- Keeps dust out of a drone's USB-C and card openings in flight; a fingernail opens it, and it must not get lost.
- One shape serves the left and right flank.
- Datum: middle of the recess's foot, on the outer skin.
- Recess in the flank: 14.4 mm wide at the foot, 10.9 mm high, 0.7 mm deep; each side leans in by 1°.
- Opening inside it: 12.8 mm wide at the foot, 10.1 mm high, same lean. The wall's back lies 1.6 mm under the skin at the foot and 2 mm at the top.
- Behind the wall, the edge of a heat sink lies 2.3 mm under the skin, from 1.2 to 2.4 mm above the foot.
- Above the recess is a nail notch, 5 mm wide and 0.8 mm high.
- Recess and opening are open at the foot until the belly's cover closes them in assembly.
- A plug with a 12.35 × 6.5 mm body must pass when it is open.
- 40,000 a year.

The flap has to bend, grip and stay attached, so it is one piece of TPE, injection moulded.

A 0.7 mm plate fills the recess flush. At its foot a neck 12.4 mm wide passes through the opening to a bar 15 mm wide behind the wall. The bar is wider than the opening, so the flap stays on the aircraft when it hangs open. It slides in from the open foot, and the belly's cover then shuts it in. The bar is 1 mm high and 1 mm thick, so it passes under the heat sink's edge with almost 0.2 mm to spare. A bar as high as the neck, 2 mm, would run 0.1 mm into that edge even if it were only 0.7 mm thick.

Near the top a bung 13 mm wide presses into the opening, which is about 12.5 mm wide there. That squeezes each side by 0.25 mm, 3.8% of the bung's width. In a TPE of 70 Shore A (about 5.5 MPa) this presses with 0.2 MPa on 2.7 × 0.9 mm, or 0.5 N a side. With friction of 0.8 it should hold with about 0.8 N, to be tested. Air at 20 m/s pulls with only about 0.04 N. The bung's inner edge is tapered so that it finds its way in. A ridge 5 mm long and 0.6 mm high stands under the notch for the fingernail. The piece is symmetrical, so it fits both flanks.

The part in build123d (millimetres):

```python
"""Port flap."""

import math
from functools import cache
from build123d import *

BELLY_SEAM = 24
PORT_WIDE = 14.4
PORT_TOP = 34.9
FLAP_THICK = 0.7
FLAP_SQUEEZE, NAIL_NOTCH = 0.25, (5, 0.8)  # a flap's bung is so much wider than its port on each side; width and height of the notch above it
ALONG_Y = Plane((0, 0, 0), (0, 0, 1), (0, 1, 0))  # outlines in (z, x), heights in y


def tan(degrees):
    return math.tan(math.radians(degrees))


def oblong(x0, x1, y0, y1, r=0):
    return [(x0, y0, r), (x1, y0, r), (x1, y1, r), (x0, y1, r)]


def both(half):
    """A whole outline from its right half."""
    return [*half, *((-p[0], *p[1:]) for p in reversed(half) if p[0])]


def outline(corners, inset=0.0, z=0.0):
    """A closed wire through corners (x, y, radius), drawn in by inset."""
    spots = [Vector(p[0], p[1], z) for p in corners]
    turn = math.copysign(1, sum(a.X * b.Y - a.Y * b.X for a, b in zip(spots, spots[1:] + spots[:1])))
    bends = []
    for k, p in enumerate(spots):
        a, b = (spots[k - 1] - p).normalized(), (spots[(k + 1) % len(spots)] - p).normalized()
        half, convex = math.acos(a.dot(b)) / 2, math.copysign(1, b.cross(a).Z * turn)
        middle = (a + b).normalized()
        p, r = p + middle * (convex * inset / math.sin(half)), corners[k][2] if len(corners[k]) > 2 else 0
        r = max(r - convex * inset, 0.15) if r else 0
        bends.append((p + a * (r / math.tan(half)), p + middle * (r / math.sin(half) - r), p + b * (r / math.tan(half))))
    edges = []
    for bend, following in zip(bends, bends[1:] + bends[:1]):
        if (bend[0] - bend[2]).length > 1e-6:
            edges.append(Edge.make_three_point_arc(*bend))
        if (bend[2] - following[0]).length > 1e-6:
            edges.append(Edge.make_line(bend[2], following[0]))
    return Wire(edges)


def prism(corners, z0, z1, draft=0.0, inset=0.0, on=Plane.XY):
    """An outline at z0, carried to z1; it narrows on the way by draft (degrees)."""
    if not draft:
        return on.location * Solid.extrude(Face(outline(corners, inset, z0)), (0, 0, z1 - z0))
    return on.location * Solid.make_loft([outline(corners, inset, z0), outline(corners, inset + abs(z1 - z0) * tan(draft), z1)], True)


def block(x0, x1, y0, y1, z0, z1, r=0, draft=0.0):
    return prism(oblong(x0, x1, y0, y1, r), z0, z1, draft)


def grow(*shapes):
    add(list(shapes))


@cache
def make_port_flap():
    """Built with z outward and x fore and aft. It lies against a ledge, a tether behind that ledge keeps it on, and a bung in the port keeps it shut: about 0.8 N."""
    high = PORT_TOP - BELLY_SEAM
    with BuildPart() as flap:
        with BuildSketch():
            Polygon(*((side * (PORT_WIDE / 2 - 0.03 - (z + 0.5) * tan(1)), z) for side, z in ((-1, 0), (1, 0), (1, high - 0.05), (-1, high - 0.05))), align=None)
        extrude(amount=-FLAP_THICK)
        grow(block(-PORT_WIDE / 2 + 1, PORT_WIDE / 2 - 1, 0, 2, -FLAP_THICK, -1.8), block(-PORT_WIDE / 2 - 0.3, PORT_WIDE / 2 + 0.3, 0, 1, -1.7, -2.7))  # the bar stays under the heat sink's edge
        bung = PORT_WIDE / 2 - 0.95 + FLAP_SQUEEZE
        add(prism([(z, x) for x, z in both([(bung, -FLAP_THICK), (bung, -1.6), (bung - 0.4, -2)])], high - 3.6, high - 0.9, on=ALONG_Y))
        with BuildSketch():
            with Locations((0, high - 1.2)):
                SlotOverall(NAIL_NOTCH[0], 1.2)
        extrude(amount=0.6)
    return flap.part


result = make_port_flap()
```
